Behind each rear wheel of a crawler, two gears sit in a case that needs closing. The closing piece also holds the outer bearings of both shafts.

Datum: the wheel's axis at the case's joint face; (forward, up), depths outward, in mm.

- Upper shaft at (0, 14.4). Both shafts run in sealed 5 × 10 × 4 bearings at depths 0–4; only the wheel's shaft continues outward.
- Gear rooms to close: 14.4 across above, 19.2 below.
- Case screws: M2 at (±10, 10.8) and (±8.8, −8.2), each inside a hollow 4 mm spigot, 1.2 high.
- The wheel's rim turns from depth 2.2 outward, with a 44 mm bore. The wheel's hub starts at 5.2, but for a 6.4 mm boss round the shaft, which reaches in to the lower bearing's inner ring at 4.
- At stall each bearing is pushed with about 525 N, the two in opposite directions.
- Grit and water. 10,000 a year.

The space is a shallow disc inside the turning rim, so the cover has two levels. A 1.6 mm flange follows the case's full outline and closes both gear rooms; it stays 0.6 mm short of the rim. Everything higher keeps within 43 mm across, inside the 44 mm bore. The bearing housing rises to 5 mm, 0.2 mm short of the hub.

I mould it in glass-filled nylon. On a seat of 10 by 4 mm, 525 N is 13 MPa, which the material carries. The two bearings push in opposite directions, so one continuous boss, 13.6 mm wide, joins both seats. The seats are 9.97 mm for a light press. The upper one is closed outside by a thin floor; the lower one has an 8.4 mm opening for the shaft and the hub's 6.4 mm boss.

The spigots place the cover. One recess is close, the diagonal one is a slot, and the other two are clear, so that shrinkage can't make them fight. The screw heads bear 3 mm up.

The part in build123d (millimetres):

```python
"""Portal cover. X forward on a left wheel, Y outward, Z up. The origin is on the upper shaft, inside the case; the brief's datum is at (0, 16.3, -14.4)."""

from functools import cache
from math import acos, atan2, cos, degrees, hypot, radians, sin, tan
from build123d import *

M2, M3 = 2, 3
CLEAR = {M2: 2.3, M3: 3.2}
BEARING_D = 10
BEARING_W = 4
BEARING_LIP = 8.4
SEAT_D = BEARING_D - 0.03
LEAD_IN = 0.3
SPIGOT_H, SPIGOT_PLAY = 1.2, 0.04  # hollow dowels round the case's screws
SPIGOT_FLOAT = 0.2  # each way, in a slotted or clear recess: it takes up the mouldings' shrinkage
BARREL_R = 22
PORTAL_MODULE, PORTAL_TOP, PORTAL_LOW = 0.6, 20, 28
DROP = PORTAL_MODULE * (PORTAL_TOP + PORTAL_LOW) / 2
CASE_FACE = 16.3
COVER_FACE = 21.3
PORTAL_SCREWS = [(s * x, z) for x, z in ((10, -3.6), (8.8, -22.6)) for s in (1, -1)]
PORTAL_DOWELS = [PORTAL_SCREWS[k] for k in (0, 3, 1, 2)]  # the diagonal pair that places a cover comes first
PORTAL_SPIGOT, COVER_FLANGE, COVER_SEAT = 4, 1.6, 3  # the flange closes the whole gear room; the screws' heads bear on the seat
X, Y, Z = Vector(1, 0, 0), Vector(0, 1, 0), Vector(0, 0, 1)
AXES = {"x": (Plane.YZ, X), "y": (Plane.XZ, Y), "z": (Plane.XY, Z)}
CUT, KEEP = Mode.SUBTRACT, Mode.INTERSECT


def polar(r, angle, at=(0, 0)):
    return at[0] + r * cos(radians(angle)), at[1] + r * sin(radians(angle))


def rounded(corners, closed=True):
    """Lines through corners (u, v) or (u, v, radius), and the arcs that round them."""
    points, stops, edges = [Vector(c[0], c[1]) for c in corners], [], []
    for i, corner in enumerate(corners):
        p = points[i]
        if len(corner) < 3 or not corner[2]:
            stops.append((p, None, p))
            continue
        a, b = (points[i - 1] - p).normalized(), (points[(i + 1) % len(points)] - p).normalized()
        half = acos(a.dot(b)) / 2
        run = corner[2] / tan(half)
        stops.append((p + a * run, p + (a + b).normalized() * (corner[2] / sin(half) - corner[2]), p + b * run))
    for i, (start, middle, end) in enumerate(stops):
        if middle is not None:
            edges.append(Edge.make_three_point_arc(start, middle, end))
        following = stops[(i + 1) % len(stops)][0]
        if (closed or i + 1 < len(stops)) and (following - end).length > 1e-6:
            edges.append(Edge.make_line(end, following))
    return Wire(edges)


def outline(*corners):
    return Face(rounded(corners))


def disc(d, at=(0, 0)):
    return Face(Wire.make_circle(d / 2, Plane((*at, 0))))


def band(*circles):
    """What a band encloses that runs anticlockwise round circles (u, v, radius)."""
    ways = [degrees(atan2(b[1] - a[1], b[0] - a[0]) - acos((a[2] - b[2]) / hypot(b[0] - a[0], b[1] - a[1]))) for a, b in zip(circles, circles[1:] + circles[:1])]
    edges = []
    for i, c in enumerate(circles):
        following, sweep = circles[(i + 1) % len(circles)], (ways[i] - ways[i - 1]) % 360
        if c[2]:
            edges.append(Edge.make_three_point_arc(*(polar(c[2], ways[i - 1] + sweep * k / 2, c) for k in range(3))))
        edges.append(Edge.make_line(polar(c[2], ways[i], c), polar(following[2], ways[i], following)))
    return Face(Wire(edges))


def prism(axis, start, end, face, draft=0):
    """A sketch in (y, z), (x, z) or (x, y), drawn along the third axis; draft narrows it toward the end."""
    plane, way = AXES[axis]
    solid = Solid.extrude((plane * face).moved(Location(way * start)), way * (end - start))
    if draft:
        walls = [f for f in solid.faces() if abs(f.normal_at().dot(way)) < 0.5]
        solid = solid.draft(walls, Plane(way * start, z_dir=way * (end - start)), draft)
    return solid


def pad(axis, start, end, face, draft=0, mode=Mode.ADD):
    add(prism(axis, start, end, face, draft), mode=mode)


def pin(at, way, d, length, draft=0):
    plane = Plane(at, z_dir=way)
    return Solid.make_cone(d / 2, d / 2 - length * tan(radians(draft)), length, plane) if draft else Solid.make_cylinder(d / 2, length, plane)


def hole(at, way, d, depth, draft=0):
    add(pin(at, way, d, depth, draft), mode=CUT)


def turned(*profile, at=Plane.XY, mode=Mode.ADD):
    """Revolves corners (radius, height) about the plane's normal."""
    add(at * Solid.revolve(Plane.XZ * outline(*profile), 360, Axis.Z), mode=mode)


def bearing_bore(at, way, d=SEAT_D, depth=BEARING_W):
    """A seat with its lead-in; for an MR105, unless other sizes are given."""
    r = d / 2
    turned((0, 0), (r + LEAD_IN, 0), (r, LEAD_IN), (r, depth), (0, depth), at=Plane(at, z_dir=way), mode=CUT)


def recess(at, way, d):
    hole(at, way, d + SPIGOT_PLAY, SPIGOT_H + 0.2)


def recesses(places, way, d):
    """For a set of spigots: the first is close and places the piece, the second is a slot along their line and clocks it, the others are clear."""
    first, second, *others = (Vector(at) for at in places)
    recess(first, way, d)
    slot = band(*[(s * SPIGOT_FLOAT, 0, (d + SPIGOT_PLAY) / 2) for s in (1, -1)])
    add(Plane(second, x_dir=second - first, z_dir=way) * prism("z", 0, SPIGOT_H + 0.2, slot), mode=CUT)
    for at in others:
        hole(at, way, d + 2 * SPIGOT_FLOAT, SPIGOT_H + 0.2)


def portal_outline():
    (x0, z0), _, (x1, z1), _ = PORTAL_SCREWS
    return band((0, 0, 9.4), (-x0, z0, 3.1), (-x1, z1, 3.1), (0, -DROP, 11.8), (x1, z1, 3.1), (x0, z0, 3.1))


def portal_cover_rooms(seat_d):
    for z in (0, -DROP):
        bearing_bore((0, CASE_FACE, z), Y, seat_d)
    hole((0, CASE_FACE, 0), Y, BEARING_LIP, BEARING_W + 0.1)
    hole((0, CASE_FACE, -DROP), Y, BEARING_LIP, 6)
    for x, z in PORTAL_SCREWS:
        hole((x, CASE_FACE, z), Y, CLEAR[M2], 6)
        hole((x, CASE_FACE + COVER_SEAT, z), Y, 4.2, 3)
    recesses([(x, CASE_FACE, z) for x, z in PORTAL_DOWELS], Y, PORTAL_SPIGOT)


@cache
def make_portal_cover():
    with BuildPart() as part:
        pad("y", CASE_FACE, CASE_FACE + COVER_SEAT, portal_outline())
        pad("y", CASE_FACE, COVER_FACE, disc(2 * BARREL_R - 1, (0, -DROP)), mode=KEEP)
        pad("y", CASE_FACE, CASE_FACE + COVER_FLANGE, portal_outline())
        pad("y", CASE_FACE, COVER_FACE, band((0, 0, 6.8), (0, -DROP, 6.8)), 2)
        portal_cover_rooms(SEAT_D)
    return part.part


result = make_portal_cover()
```
